Two battery packs are strapped side by side to the flat metal deck of a drone, and a pad under each side must stop them sliding and chafing. Measured from the pad's centre, x across and y toward the tail, the deck has two 7 mm wide slots at x = -15 and 15, from y = -37 to 35, that must stay open. Other openings and screw heads begin at x = -40 and 46 and at y = -104 and 98. At full thrust the packs press with 100 N on the two pads together. They are used outdoors, in sun and damp, and 500 are needed a year.

Grip and weather resistance point to rubber. I choose EPDM, which stands sun and damp, in 2 mm sheet, glued to the deck.

The pad is 66 x 182 mm. That clears the nearest openings by 7 mm or more on every side and gives the packs a long bearing. Under 50 N the pressure is only 50 / 11,000 mm² = 4.5 kPa, so the rubber hardly creeps. Both slots are repeated through the pad at the deck's own size.

It is a flat shape of one thickness, so a single stroke of a die cuts the outline and slots. The corners have a 5 mm radius, since a sharp corner is where a glued sheet starts to peel. The slots lie evenly about the centre line, so the same piece serves left and right.

The model, in CadQuery:

```python
"""Battery pad."""

import cadquery as cq

PAD_SLOTS = [(40, -37, 35, 7), (70, -37, 35, 7)]
PAD_X, PAD_W, PAD_L, PAD_T, PAD_CORNER = 55, 66, 182, 2, 5


def slots(rows):
    """The cutters of slots (x, first y, last y, width)."""
    cutters = cq.Workplane("XY")
    for x, y0, y1, w in rows:
        cutters = cutters.union(
            cq.Workplane("XY").center(x, (y0 + y1) / 2).slot2D(y1 - y0, w, 90).extrude(PAD_T)
        )
    return cutters


pad = (
    cq.Workplane("XY")
    .box(PAD_W, PAD_L, PAD_T, centered=(True, True, False))
    .edges("|Z")
    .fillet(PAD_CORNER)
    .cut(slots([(x - PAD_X, *rest) for x, *rest in PAD_SLOTS]))
)

result = pad
```
